Datum: x rearward, z up, from the road under the rear axle; y to the right.

- Role: the right inner wall of a delivery vehicle's body. It holds the outer panel, fender, deck and floor sheets.
- Frame posts: outer faces at y = 248; M6 at x = −700 and 150, z = 280, 480, 680. Post spacing varies by 3 mm either way.
- Adjoining sheets, inner faces: front x = −808, tail 230, floor z = 114, deck 832.
- M5 at y = 232: front z = 300, 660; tail z = 450, 700. M6 floor screws at y = 226: x = −690, −600, −510, −420, −270.
- Panel, M5: (−480, 745), (−150, 745), (85, 745), (60, 435), (−620, 170), (−340, 170), (−755, 380), (−755, 680).
- Tail skirt, M5: (186, 166), (186, 358). Lamp lead: (194, 698).
- Fender, M6: 221 mm from the axle at 20, 38, 142 and 160°.
- Turning hub at (0, 176): 62 mm.
- Load: 200 N down on the floor screws.
- Outdoors; 50 yearly.

One sheet can locate every neighbour, because all the holes come from one laser program. I use 2 mm 5052, which folds without cracking and resists road salt.

Four flanges fold inward to meet the front, tail, floor and deck. The floor flange is 38 mm wide and carries clinch nuts. Its 200 N acts 24 mm from the wall; if 270 mm of the flange's length carries it, 4,800 N mm / 180 mm³ = 27 MPa.

The front posts get 8 mm holes. The rear posts get slots 6 mm longer, which take up the frame's 3 mm either way; thick washers bridge them. The wall's lower edge runs at axle height beside the wheel, so the hub passes a half-round notch, 80 mm across, with 9 mm to spare.

Two large windows with 40 mm corners remove 0.26 m² of sheet, or about 1.4 kg. Behind the wheel the outline runs out to x = 238 as a bumper for what sits on the skirt.

CAD program (CadQuery, mm):

```python
"""Right side frame."""

import math
import cadquery as cq


def sin(degrees):
    return math.sin(math.radians(degrees))


def cos(degrees):
    return math.cos(math.radians(degrees))


def polar(radius, angles):
    return [(radius * cos(a), radius * sin(a)) for a in angles]


CLEAR = {3: 3.4, 4: 4.5, 5: 5.5, 6: 6.6, 8: 9}  # ISO 273 clearance holes
CLINCH = {4: (5.4, 7.9, 2), 5: (6.4, 8.7, 2), 6: (8.7, 11, 4)}  # hole, body, height
TYRE_R = 176
HINGE_X = -700
REAR_X = 150
HALF = 248  # the frame's half width
HOOP_X = (HINGE_X, REAR_X)
HOOP_SCREW_Z = (280, 480, 680)
HOOP_SLOT = 6
LEG_HOLE = 8
DRIVE_R = 31
SHEET = 2
SKIN_Y = HALF + SHEET  # the plane of the side panels' rims
BODY = (-810, 232, 112, 834)  # front, rear, bottom, top
BODY_R = (65, 90, 70, 70)  # top front, bottom front, bottom rear, top rear
FLOOR_END = -218
TOP_BOSSES, ARCH_BOSSES = [(-480, 745), (-150, 745), (85, 745)], [(60, 435)]
SILL_BOSSES, FRONT_BOSSES = [(-620, 170), (-340, 170)], [(-755, 380), (-755, 680)]
FLANGE_Y, FRONT_SCREW_Z, TAIL_SCREW_Z = 232, (300, 660), (450, 700)
FRAME_WINDOWS = [(-660, 110, 470, 715), (-660, -310, 215, 435)]
BUMPER = [(226, 235), (238, 215), (238, 175), (185, 112), (150, 112), (120, TYRE_R)]
SKIRT_SCREWS = [(186, 358), (186, 166)]
FENDER_SCREWS = polar(221, (20, 38, 142, 160))
BELLY_SCREWS = [(x, 226) for x in (-690, -600, -510, -420)]
FLOOR_SCREWS = [(-270, 226)]
LAMP_Z = 698
FENDER_NUTS = [(x, TYRE_R + z) for x, z in FENDER_SCREWS]
LAMP_WAY, LAMP_WAY_D = (194, LAMP_Z), 22


def skin():
    """The outer face of the wall; its normal points into the sheet."""
    return cq.Workplane("XZ", origin=(0, SKIN_Y, 0))


def side_holes(points, d):
    return skin().pushPoints(points).circle(d / 2).extrude(SHEET)


def folded(plane, corner, legs, start, end):
    """Bent sheet from start to end along the plane's normal, with two legs from its outer corner."""
    (u, v), (a, b) = corner, legs
    s, t = math.copysign(SHEET, a), math.copysign(SHEET, b)
    return (
        cq.Workplane(plane)
        .workplane(offset=start)
        .moveTo(u + a, v)
        .lineTo(u + 2 * s, v)
        .tangentArcPoint((u, v + 2 * t), relative=False)
        .lineTo(u, v + b)
        .lineTo(u + s, v + b)
        .lineTo(u + s, v + 2 * t)
        .tangentArcPoint((u + 2 * s, v + t), relative=False)
        .lineTo(u + a, v + t)
        .close()
        .extrude(end - start)
    )


def make_right_side_frame():
    """The black wall behind the wheel; it carries side panel, fender, deck and floor."""
    front, rear, low, top = (v + s * SHEET for v, s in zip(BODY, (1, -1, 1, -1)))
    bend = 2 * SHEET

    # Corners of the wall: x, z, fillet radius
    corners = [
        (front + bend, top - bend, BODY_R[0] - 6),
        (front + bend, low + bend, BODY_R[1] - 6),
        (FLOOR_END, low + bend, 0),
        (FLOOR_END, TYRE_R, 8),
        *[(*c, 8) for c in BUMPER[::-1]],
        (rear - bend, top - bend, BODY_R[3] - 6),
    ]
    frame = skin().polyline([c[:2] for c in corners]).close().extrude(SHEET)
    for x, z, radius in corners:
        if radius:
            corner = cq.selectors.NearestToPointSelector((x, SKIN_Y - SHEET / 2, z))
            frame = frame.edges("|Y").edges(corner).fillet(radius)

    frame = frame.cut(side_holes([(0, TYRE_R)], 2 * DRIVE_R + 18))
    for x0, x1, z0, z1 in FRAME_WINDOWS:
        window = (
            skin()
            .center((x0 + x1) / 2, (z0 + z1) / 2)
            .rect(x1 - x0, z1 - z0)
            .extrude(SHEET)
            .edges("|Y")
            .fillet(40)
        )
        frame = frame.cut(window)

    # Flanges at top, bottom, front and rear
    frame = (
        frame
        .union(folded("YZ", (SKIN_Y, top), (-16, -10), -740, 155))
        .union(folded("YZ", (SKIN_Y, low), (-38, 10), -712, -240))
        .union(folded("XY", (front, SKIN_Y), (10, -30), 230, 750))
        .union(folded("XY", (rear, SKIN_Y), (-10, -30), 410, 750))
    )

    hoop_slots = (
        skin()
        .pushPoints([(HOOP_X[1], z) for z in HOOP_SCREW_Z])
        .slot2D(HOOP_SLOT + LEG_HOLE, LEG_HOLE)
        .extrude(SHEET)
    )
    bosses = TOP_BOSSES + ARCH_BOSSES + SILL_BOSSES + FRONT_BOSSES
    frame = (
        frame
        .cut(side_holes([(HOOP_X[0], z) for z in HOOP_SCREW_Z], LEG_HOLE))
        .cut(hoop_slots)
        .cut(side_holes(bosses + SKIRT_SCREWS, CLEAR[5]))
        .cut(side_holes(FENDER_NUTS, CLINCH[6][0]))
        .cut(side_holes([LAMP_WAY], LAMP_WAY_D))
    )

    floor_holes = (
        cq.Workplane("XY", origin=(0, 0, low))
        .pushPoints(BELLY_SCREWS + FLOOR_SCREWS)
        .circle(CLINCH[6][0] / 2)
        .extrude(SHEET)
    )
    front_holes = (
        cq.Workplane("YZ", origin=(front, 0, 0))
        .pushPoints([(FLANGE_Y, z) for z in FRONT_SCREW_Z])
        .circle(CLINCH[5][0] / 2)
        .extrude(SHEET)
    )
    tail_holes = (
        cq.Workplane("YZ", origin=(rear - SHEET, 0, 0))
        .pushPoints([(FLANGE_Y, z) for z in TAIL_SCREW_Z])
        .circle(CLINCH[5][0] / 2)
        .extrude(SHEET)
    )
    return frame.cut(floor_holes).cut(front_holes).cut(tail_holes)


result = make_right_side_frame()
```
